The motor that tilts our ROV's camera head needs a dry can, good for 100 m of sea water. It is also what holds the head's port end up.

Measure from the open end, along the axis. A nose piece closes that end: an 80 mm plug, 12 mm long with an O-ring, and four M4 screws on an 88 mm circle at 45 degrees. The gearmotor, 52 mm across behind a 72 mm flange, is fixed to the nose and ends at 106 mm; its plug must be reached from behind. A cover with a 45 mm plug, 10 mm long, and three M4 screws on a 60 mm circle closes the far end.

A split stand, 96 mm bore and 20 mm wide, grips the can at 109 mm. A 6 mm dowel stands 4 mm up from the bottom of its seat. An M12 x 1.5 connector, 17 mm flange, leaves sideways at 79 mm. Peak torque is 25 N m. One a year.

I turn the can from 6061-T6 as a cup, 96 mm outside, 80 mm bore and 136 mm long, and hard anodise it. The 8 mm wall comes from the nose's M4 threads, which leave 2 mm of metal on each side, but only 1 mm on the inside at the very end, where the bore's mouth widens. Pressure alone makes only 48 / 8 = 6 MPa.

The far end is a 14 mm floor with a 45 mm hole. Fingers reach the motor's plug through it, and the cover seals in it. The floor starts 3 mm behind the stand, so it stiffens the can nearly where it is clamped. Its three cover threads are blind.

A socket in the underside drops over the stand's dowel. That fixes the can's angle, and if the clamp slips the dowel takes 25 / 0.048 = 520 N, about 22 MPa on the socket. The connector gets an 18 mm flat, 1.5 mm deep, for its face seal. Both bores open with a tapered mouth that leads the O-rings in.

The part in CadQuery (millimetres):

```python
"""Tilt can. z runs outboard along the axis: the open end lies at z = 34, the far end at z = 170. y points up and x aft."""

import cadquery as cq

PLATE_T = 6
MOUTH, MOUTH_L = 1, 2.8                                # a bore's 20 degree lead-in, which opens wider than the fitted ring
STAND_Y = 235
STAND_T = 20
SEAT_PIN, SEAT_PIN_PROUD = (6, 16), 4                  # a dowel in each stand's milled seat clocks and locates what lies in it
CAMERA_Y = 96
TILT_R, TILT_BORE_R, TILT_BOLT_R, TILT_Z, TILT_GLAND_Z = 48, 40, 44, (10, 34, 46, 170), 113
TILT_FLOOR, HAND_HOLE_R = TILT_Z[3] - 14, 22.5         # under the end cover a hand hole leads to the gearmotor's plug
COVER_BOLT_R = 30
TILT_CAN_OUT = [(TILT_R, TILT_Z[1]), (TILT_R, TILT_Z[3] - 1), (TILT_R - 1, TILT_Z[3])]
TILT_CAN_IN = [(TILT_BORE_R + MOUTH, TILT_Z[1]), (TILT_BORE_R, TILT_Z[1] + MOUTH_L), (TILT_BORE_R, TILT_FLOOR), (HAND_HOLE_R, TILT_FLOOR),
               (HAND_HOLE_R, TILT_Z[3] - MOUTH_L), (HAND_HOLE_R + MOUTH, TILT_Z[3])]
BLOCK_RIM = (52, STAND_Y - CAMERA_Y - PLATE_T)
SEAT_Z = BLOCK_RIM[1] + STAND_T / 2
COARSE = {3: 0.5, 4: 0.7, 5: 0.8, 6: 1, 8: 1.25, 10: 1.5}
SPOT_DEEP = 1.5


def revolved(points):
    """A round piece about z from half its section."""
    return cq.Workplane("XZ").polyline(points).close().revolve(360, (0, 0), (0, 1))


def tapped(m, engaged):
    """A blind thread for a screw that goes so far in, drawn at its major diameter."""
    pitch = COARSE[m]
    r, tap_depth, deep = (m - pitch) / 2, engaged + 2 * pitch, engaged + 4.5 * pitch
    return revolved([(0, -1), (m / 2, -1), (m / 2, tap_depth), (r, tap_depth), (r, deep), (0, deep + 0.6 * r)]).val()


can_thread = tapped(4, 11)
can_threads = (
    cq.Workplane("XY", origin=(0, 0, TILT_Z[1]))
    .polarArray(TILT_BOLT_R, 45, 360, 4)
    .eachpoint(lambda loc: can_thread.moved(loc), True)
)

cover_thread = tapped(4, 8)
cover_threads = (
    cq.Workplane(cq.Plane((0, 0, TILT_Z[3]), (1, 0, 0), (0, 0, -1)))
    .polarArray(COVER_BOLT_R, 60, 360, 3)
    .eachpoint(lambda loc: cover_thread.moved(loc), True)
)

# A radial thread for a connector, penetrator or plug, on a spot face.
port_plane = cq.Workplane("YZ", origin=(TILT_R - SPOT_DEEP, 0, TILT_GLAND_Z))
port_seat = port_plane.circle(18 / 2).extrude(SPOT_DEEP + 1)
port_thread = port_plane.circle(12 / 2).extrude(-(TILT_R - TILT_BORE_R + 1))

socket_depth = SEAT_PIN_PROUD + 0.5
can_socket = (
    cq.Workplane("XZ", origin=(0, -TILT_R + socket_depth, SEAT_Z))
    .circle((SEAT_PIN[0] + 0.05) / 2)
    .extrude(socket_depth + 1)
)

result = (
    revolved(TILT_CAN_OUT + TILT_CAN_IN[::-1])
    .cut(port_seat)
    .cut(port_thread)
    .cut(can_socket)
    .cut(can_threads)
    .cut(cover_threads)
)
```
